Each small air cylinder has to carry its type marking for life.
- It goes on a flat strip along the side of an anodised aluminium housing. The strip is 5.9 mm high and 73 mm long, with curved surfaces above and below.
- The marking needs a field of at least 24 x 4 mm.
- Oil mist, wiping and -10 to 60 °C must not lift it.
- Nothing may stand more than 0.5 mm off the flat.
- 20,000 a year.

A marking that lies only on the flat has no edge bent over a curve to start peeling. So I make it 5.5 mm high, which leaves 0.2 mm above and below for placing it by hand or in a simple jig. At 27 mm long it holds the 24 x 4 mm field with a margin all round.

The material is self-adhesive polyester film, PET, 0.1 mm thick, which stands up to oil and wiping better than paper. It is cut on a steel-rule die. The corners have a 0.5 mm radius, because a sharp corner is the first place a cloth catches.

CAD program (CadQuery, mm):

```python
"""Label."""

import cadquery as cq

LABEL_L = 27
LABEL_H = 5.5
LABEL_T = 0.1
LABEL_R = 0.5

result = (
    cq.Workplane("XY")
    .rect(LABEL_L, LABEL_H)
    .extrude(LABEL_T)
    .edges("|Z")
    .fillet(LABEL_R)
)
```
